- Lower half of a transceiver housing. Lengths run back from the cage's stop face, heights up from the heat sink face.
- Cage: 18.35 wide; tip 4.2 ahead; stop recess at least 10.6 wide, 1.2 deep. Flaps catch at 29.6, 125 N. Section may grow from 48.2.
- Host connector ahead of 2.9: stay below 3.85.
- Board: 16.4 x 1.0, underside at 5.25; side notches 2.1 x 0.65 at 20. Heat pads under it, 11 x 2 x 0.5 at 17.5, 6.35 off centre.
- Latch arms: 0.4 x 5, centred at 4.25, flush with the sides, 1.1 deeper at the flaps, joined underneath behind 60.8; stroke 2.5. Return springs: 1.8 across, from 66.4 to 57.2, 7.05 off centre.
- Cable flange: 7.8 x 5.6 x 1.4, rear at 64.3, on a 4.4 spigot, axis 4.25 high; 90 N.
- Cable boot, on the same axis: 6.6 across, squeezed between the shells; flange 7.8 across, 1.2 thick, front at 65.4.
- Cover: screws M1.6 at 50, 7.2 off centre.
- 0 to 70 °C; 100,000 a year.

Pockets, ledges and heat pedestals at many levels, 100,000 times a year, call for zinc die casting, with side slides for the undercuts behind the nose catches. The same slides shape the arm grooves and latch pockets, which are open above but have no draft. Copper and nickel plating keeps the joints conducting. Only the two screw holes are drilled and tapped.

The floor is 0.8 mm. The latch pockets go 1.6 mm deep. If one ledge took all 125 N over 0.7 x 1.6 mm, it would see 112 MPa. A slot through each shoulder lets the arm's tip pass.

The board rests on side ledges, with keys 2.0 mm long in its notches. Two catches at the nose centre it with 0.05 mm each side, and also hold the cover down, so the nose needs no screws. Pedestals rise to 4.85 mm and squeeze the 0.5 mm heat pads to 0.4.

Behind the cage the shell deepens by 2.3 mm, which makes room for the part that joins the latch arms. The springs lie wholly sunk in pockets.

The part in FreeCAD (millimetres):

```python
"""Base shell."""

import math
import FreeCAD as App
import Part
from FreeCAD import Vector

WIDTH, HEIGHT, LENGTH = 18.35, 8.5, 72
SIDE, AXIS = WIDTH / 2, HEIGHT / 2
TIP, LATCH, SHOULDER = 4.2, -29.6, -48.2
REAR = TIP - LENGTH
STOP_W, STOP_DEPTH = 11, 1.5  # recess for the cage's stop
WALL_END = -3.1  # the host's connector begins at -2.9
CARD_W = 16.4
CARD_T = 1
CARD_BACK = HEIGHT - 2.25
WALL, EDGE_R, FIT, PLAY, CLEAR = 0.8, 0.3, 0.05, 0.1, 0.15
DRAFT, LEAN = 2.5, 0.15  # degrees in cored rooms; mm over an end face
SEAM = CARD_BACK - CARD_T
WING_T, LEAD_IN = 2.5, 0.5
HEAD_FOOT = -54
HEAD_FRONT = -56
HUMP, FLANK = -2.3, 2.6  # the head on the heat sink side
DECK_X, DECK = -47, 6.25  # behind the arms the seam steps up to carry screws and springs
POST_X, POST = -66.4, 7.5
CATCH_X, CATCH_TOP, CATCH_LIP, CATCH_REACH = -5.8, 8.2, 7.7, 1  # nose catch
CATCH_T = SIDE - CARD_W / 2 - FIT  # the two catches centre the card
SKIRT = SEAM - 0.6  # beside the board the cover laps outside the base, down to here
CLAMP_X, CLAMP_HALF, CARD_HALF, POCKET_HALF = -61.8, 5.5, 7.6, 6.9
ROOM = [(WALL_END - 1, CARD_HALF), (-23.6, CARD_HALF), (-24.6, POCKET_HALF), (DECK_X + 1, POCKET_HALF), (DECK_X - 1, CLAMP_HALF),
        (CLAMP_X, CLAMP_HALF)]
KEY_X, NOTCH_L, NOTCH_DEPTH, NOTCH_R = -20, 2.1, 0.65, 0.5  # keys in the board's notches
LEAD_OFF_L, LEAD_OFF = 0.7, 0.4  # the cage's flap, once lifted so near the side, rides over the latch shoulder
SCREW_X, SCREW_Y = -50, 7.2
SCREW_D = 1.6
TAP_DRILL, TAP_DEPTH, DRILL_DEPTH = 1.25, 4.5, 5.1
STRIP = 0.4
ARM_H = 5
GROOVE_Y = SIDE - STRIP - PLAY
ARM_LOW = AXIS - ARM_H / 2
VALLEY_X, VALLEY, RAMP_X, RAMP_L = -36.5, 1.1, LATCH + PLAY, 2.6
CURL_L = 1
FINGER_END = RAMP_X + RAMP_L + CURL_L
BRIDGE_X = -60.8
FEED_IN = BRIDGE_X - REAR + 3 * PLAY  # the slider is lowered behind the base and pushed in so far
HOOK_X = -56
SPRING_D = 1.8
SPRING_Y = 7.05
SPRING_Z = DECK - SPRING_D / 2 - PLAY
FLANGE_X, FLANGE_T, FLANGE_W, FLANGE_H = -64.3, 1.4, 7.8, 5.6  # anchor
SPIGOT_D = 4.4
CRUSH_W, CRUSH = 0.5, 0.04  # ribs in the shells' saddles clamp and earth the anchor
BOOT_D = 6.6
BOOT_X, BOOT_FLANGE_D, BOOT_FLANGE_T = -65.4, 7.8, 1.2
LAND_X = -17.5
LAND_Y = 6.35
LAND_L = 11
LAND_W = 2
LAND_GAP = 0.4


def span(x0, x1, y0, y1, z0, z1):
    """A box between limits."""
    return Part.makeBox(x1 - x0, y1 - y0, z1 - z0, Vector(x0, y0, z0))


def prism(points, along):
    """A closed outline, extruded."""
    return Part.Face(Part.makePolygon([*points, points[0]])).extrude(along)


def round_uprights(block, radius):
    """Rounds the upright edges of a box."""
    edges = [e for e in block.Edges if abs(e.Vertexes[0].Z - e.Vertexes[-1].Z) > 0.01]
    return block.makeFillet(radius, edges)


def mirrored(half):
    return [*half, *((u, -v) for u, v in reversed(half))]


def rounded(points, z, radius, inset=0):
    """A counterclockwise outline at z with rounded corners, moved inward by inset."""
    corners = [Vector(u, v, z) for u, v in points]
    arcs = []
    for before, corner, after in zip(corners[-1:] + corners[:-1], corners, corners[1:] + corners[:1]):
        d0, d1 = (corner - before).normalize(), (after - corner).normalize()
        n0, n1 = Vector(-d0.y, d0.x, 0), Vector(-d1.y, d1.x, 0)
        turn = math.copysign(1, d0.cross(d1).z)
        centre = corner + (n0 + n1) * (turn * radius / (1 + n0.dot(n1)))
        arcs.append([centre + n * (inset - turn * radius) for n in (n0, (n0 + n1).normalize(), n1)])
    edges = []
    for arc, following in zip(arcs, arcs[1:] + arcs[:1]):
        edges += [Part.Arc(*arc).toShape(), Part.LineSegment(arc[2], following[0]).toShape()]
    return Part.Wire(edges)


def room(half, z0, z1, radius=0.9, floor_radius=0.4):
    """A cored room: its half outline at z0, drafted toward its floor at z1."""
    plan = mirrored(half)
    inset = abs(z1 - z0) * math.tan(math.radians(DRAFT))
    core = Part.makeLoft([rounded(plan, z0, radius), rounded(plan, z1, radius, inset)], True, True)
    if floor_radius:
        floor = next(f for f in core.Faces if all(abs(v.Z - z1) < 1e-5 for v in f.Vertexes))
        core = core.makeFillet(floor_radius, floor.Edges)
    return core


def head_room(half, z0, z1):
    """Cores the head out."""
    return room([(HEAD_FRONT, half), (CLAMP_X + WALL, half)], z0, z1)


def seam(gap=0, lift=0):
    """The line where the shells meet, from the nose back to the rear posts, over which the cover stays clear."""
    return [(WALL_END, SEAM), (DECK_X + gap, SEAM), (DECK_X + gap, DECK), (POST_X + gap, DECK), (POST_X + gap, POST + lift)]


def catch(gap):
    """The undercut back of the base's nose catch, from the seam up. Its slope bears on the cover's toe with no gap."""
    x, lip = CATCH_X - gap, CATCH_LIP + gap
    return [(x + CATCH_REACH, SEAM), (x + CATCH_REACH, lip - CATCH_REACH), (x, lip)]


def latch_ways():
    """What both shells leave free on one side: the arm's groove and the latch pocket."""
    pocket_x = VALLEY_X - FEED_IN - 0.5
    outline = [(REAR, -SIDE), (LATCH + LEAD_OFF_L, -SIDE), (LATCH, LEAD_OFF - SIDE), (LATCH, VALLEY - GROOVE_Y),
               (pocket_x, VALLEY - GROOVE_Y), (pocket_x, -GROOVE_Y), (REAR, -GROOVE_Y)]
    return prism([Vector(x, y, ARM_LOW - PLAY) for x, y in outline], Vector(0, 0, ARM_H + 2 * PLAY))


def cable_seat(side):
    """Half of the seat, above or below the axis: a slot for each flange between saddles; the rear one squeezes the boot."""
    flanges = (FLANGE_X, FLANGE_T, FLANGE_W, FLANGE_H), (BOOT_X - BOOT_FLANGE_T, BOOT_FLANGE_T, BOOT_FLANGE_D, BOOT_FLANGE_D)
    corner = 0.6
    parts = []
    for x0, x1, d in ((REAR, BOOT_X - corner, BOOT_D - 2 * PLAY), (BOOT_X - corner, CLAMP_X + corner, SPIGOT_D + 2 * FIT)):
        parts.append(Part.makeCylinder(d / 2, x1 - x0, Vector(x0, 0, AXIS), Vector(1, 0, 0)))
    for back, thick, wide, high in flanges:
        half = wide / 2 + corner
        parts.append(
            room([(back + thick + CLEAR, half), (back - CLEAR, half)], AXIS, AXIS + side * (high / 2 + EDGE_R), corner, EDGE_R))
    seat = parts[0]
    for part in parts[1:]:
        seat = seat.fuse(part)
    rib_z = AXIS + side * (SPIGOT_D / 2 - CRUSH)
    for x0, x1 in ((BOOT_X + CLEAR, FLANGE_X - CLEAR), (FLANGE_X + FLANGE_T + CLEAR, CLAMP_X - CLEAR)):
        seat = seat.cut(span(x0, x1, -CRUSH_W / 2, CRUSH_W / 2, *sorted((rib_z, rib_z + side * CLEAR))))
    return seat


step, step_flank, bore = HUMP + STRIP + PLAY, FLANK - 2 * PLAY, SPRING_D / 2 + PLAY

profile = [(REAR, LEAD_IN), (REAR + LEAN, HUMP), (HEAD_FOOT, HUMP), (SHOULDER, 0), (TIP - LEAD_IN, 0), (TIP, LEAD_IN),
           (TIP, WING_T), (WALL_END, WING_T), *seam(), (REAR + LEAN, POST)]
base = prism([Vector(x, 0, z) for x, z in profile], Vector(0, -SIDE, 0))
# The hump has sloping flanks, and a step for the slider's bridge
flank = [(-SIDE, HUMP), (FLANK - SIDE, HUMP), (FLANK - SIDE + HUMP, 0), (-SIDE, 0)]
base = base.cut(prism([Vector(REAR, y, z) for y, z in flank], Vector(SHOULDER - REAR, 0, 0)))
bridge = [(0, HUMP), (0, step), (step_flank - GROOVE_Y, step), (-GROOVE_Y, step + step_flank), (-GROOVE_Y, POST),
          (-SIDE, POST), (-SIDE, HUMP)]
base = base.cut(prism([Vector(REAR, y, z) for y, z in bridge], Vector(BRIDGE_X + PLAY - REAR, 0, 0)))
base = base.removeSplitter()
low_edges = [e for e in base.Edges if all(abs(v.Y + SIDE) < 1e-5 and abs(v.Z) < 1e-5 for v in e.Vertexes)]
base = base.makeFillet(2 * PLAY, low_edges)
base = base.cut(latch_ways())
# Slot through the latch shoulder for the arm's finger
base = base.cut(span(LATCH, FINGER_END + 2 * PLAY, -SIDE, VALLEY - GROOVE_Y, HEIGHT - SEAM, SEAM))
# The spring's pocket, as deep as the spring
left, right = -SPRING_Y - bore, -SPRING_Y + bore
trough = Part.Arc(Vector(POST_X, left, SPRING_Z), Vector(POST_X, -SPRING_Y, SPRING_Z - bore), Vector(POST_X, right, SPRING_Z))
walls = Part.makePolygon([Vector(POST_X, right, SPRING_Z), Vector(POST_X, right, DECK), Vector(POST_X, left, DECK),
                          Vector(POST_X, left, SPRING_Z)])
pocket = Part.Face(Part.Wire([trough.toShape(), *walls.Edges]))
base = base.cut(pocket.extrude(Vector(HOOK_X + 3 * PLAY - POST_X, 0, 0)))
# The board's key, the rebate for the cover's skirt, and the nose catch that holds the cover down
key_l, key_w = NOTCH_L / 2 - FIT, NOTCH_DEPTH - FIT
key = span(KEY_X - key_l, KEY_X + key_l, -CARD_W / 2 - key_w, -CARD_W / 2 + key_w, SEAM, SEAM + CARD_T - PLAY)
base = base.fuse(round_uprights(key, NOTCH_R - FIT))
base = base.cut(span(FINGER_END, CATCH_X + CATCH_REACH, -SIDE, CATCH_T - SIDE, SKIRT, CARD_BACK))
nose_catch = [(WALL_END, SEAM), (WALL_END, CATCH_TOP), (CATCH_X, CATCH_TOP), *catch(0)[::-1]]
base = base.fuse(prism([Vector(x, -SIDE, z) for x, z in nose_catch], Vector(0, CATCH_T, 0)))
base = base.removeSplitter()
base = base.fuse(base.mirror(Vector(0, 0, 0), Vector(0, 1, 0))).removeSplitter()
# Rooms with a pedestal under each land pad, the notch for the cover's block, and the cable's seat
front, back, inner = LAND_X + LAND_L / 2 + FIT, LAND_X - LAND_L / 2 - FIT, LAND_Y - LAND_W / 2
over_pads = span(back - 4, front + 4, -SIDE, SIDE, 0, HEIGHT)
for core in (
    room([ROOM[0], (front, CARD_HALF), (front, inner), (back, inner), *ROOM[2:]], POST, WALL),
    room(ROOM, POST, SEAM - LAND_GAP, floor_radius=0).common(over_pads),
    head_room(CLAMP_HALF - WALL, WALL, step + WALL),
    room([(CLAMP_X + 2, CLAMP_HALF), (REAR - 2, CLAMP_HALF)], POST, AXIS, floor_radius=0),
    cable_seat(-1),
):
    base = base.cut(core)
# The nose wall stands clear of the board's tracks
base = base.cut(span(WALL_END - 2, WALL_END, WALL - CARD_W / 2, CARD_W / 2 - WALL, SEAM - 2 * PLAY, SEAM))
# The cage's stop meets the end of this recess
base = base.cut(round_uprights(span(0, 2 * TIP, -STOP_W / 2, STOP_W / 2, 0, STOP_DEPTH), EDGE_R))
for y in (-SCREW_Y, SCREW_Y):
    top = Vector(SCREW_X, y, DECK)
    base = base.cut(Part.makeCylinder(TAP_DRILL / 2, DRILL_DEPTH, top, Vector(0, 0, -1)))
    base = base.cut(Part.makeCylinder(SCREW_D / 2, TAP_DEPTH, top, Vector(0, 0, -1)))

result = base.removeSplitter()
Part.show(result)
```
